- Passes heat between two Peltier modules below and a removable sample block above, at -5 to 100 °C. About 24 W flow while the block warms.
- x and y count from the plate's middle.
- Modules: 40 x 40 mm, centred at (±21.75, 0). Four M3 cap screws at (±21.75, ±26) clamp plate and modules to the heat sink below, with 500 N each. Under each head lie an insulating bush with a 7 mm flange and a spring washer; the stack is 5.1 mm high.
- Block: flat underside, 92 x 68 mm. Two 5 x 14 mm dowels at (±18, 0) guide it and stand 8 mm proud. Its M4 screws, often undone, enter steel inserts (M6 outside, 9.5 mm long) at (-40.5, -24.5) and (40.5, 24.5).
- Probes from the front: sensor 4 x 20 mm at x = -8, cut-out 6 x 20 mm at x = -31.
- Room: 106 x 73 mm.
- The plate is shaken at up to 1,500 rpm. 3,000 a year.

Heat has to cross two clamped joints, so both large faces must be flat. The plate is milled from 6061 aluminium, which conducts well: 24 W through 10 mm over the modules' 3,200 mm² cost 24 x 0.01 / (167 x 0.0032) = 0.45 K.

Its 104 x 69 mm cover both modules and the block's underside. The 10 mm thickness comes from what goes inside. The cut-out's 6.2 mm bore leaves 1.9 mm of metal above and below, and the 9.5 mm inserts just fit.

The clamp screws sit in counterbores 6 mm deep, so their heads end 0.9 mm below the face and the block lies flat. The 4.5 mm holes below leave room for the insulating bushes, which keep the warm screws from short-circuiting the heat flow.

The dowel holes are reamed to 5 mm for 6 mm of depth and are blind, so they don't break into the modules' face. Both probe bores run 23 mm in from the front edge, which sinks the probes 3 mm and leaves room to seal them.

CAD program (CadQuery, mm):

```python
"""Thermal plate."""

import cadquery as cq


def grid(x, y):
    return [(i * x, j * y) for i in (-1, 1) for j in (-1, 1)]


FIN_PITCH = 4.35
PELTIER_X = 5 * FIN_PITCH
PLATE, PLATE_T = (104, 69, 3), 10
CLAMP_HOLES = grid(PELTIER_X, 26)
CLAMP_SINK = 6
SENSOR_X, SENSOR_D, CUTOUT_X, CUTOUT_D, PROBE_L, PROBE_SUNK = -8, 4, -31, 6, 20, 3
DOWELS = [(-18, 0), (18, 0)]
DOWEL_D = 5
DOWEL_SEAT = 6
INSERT_D = 6
BLOCK_SCREWS = [(-40.5, -24.5), (40.5, 24.5)]


def flat_piece(size, thickness):
    length, width, radius = size
    return (
        cq.Workplane("XY")
        .box(length, width, thickness, centered=(True, True, False))
        .edges("|Z")
        .fillet(radius)
    )


plate = (
    flat_piece(PLATE, PLATE_T)
    .faces(">Z")
    .workplane(origin=(0, 0, PLATE_T))
    .pushPoints(BLOCK_SCREWS)
    .hole(INSERT_D)
    .pushPoints(CLAMP_HOLES)
    .cboreHole(4.5, 7.5, CLAMP_SINK)
    .pushPoints(DOWELS)
    .cboreHole(DOWEL_D - 0.2, DOWEL_D, DOWEL_SEAT, DOWEL_SEAT + 1)
)

for x, d in ((SENSOR_X, SENSOR_D), (CUTOUT_X, CUTOUT_D)):
    plate = (
        plate.copyWorkplane(cq.Workplane("XZ", origin=(0, -PLATE[1] / 2, 0)))
        .pushPoints([(x, PLATE_T / 2)])
        .hole(d + 0.2, PROBE_L + PROBE_SUNK)
    )

result = plate
```
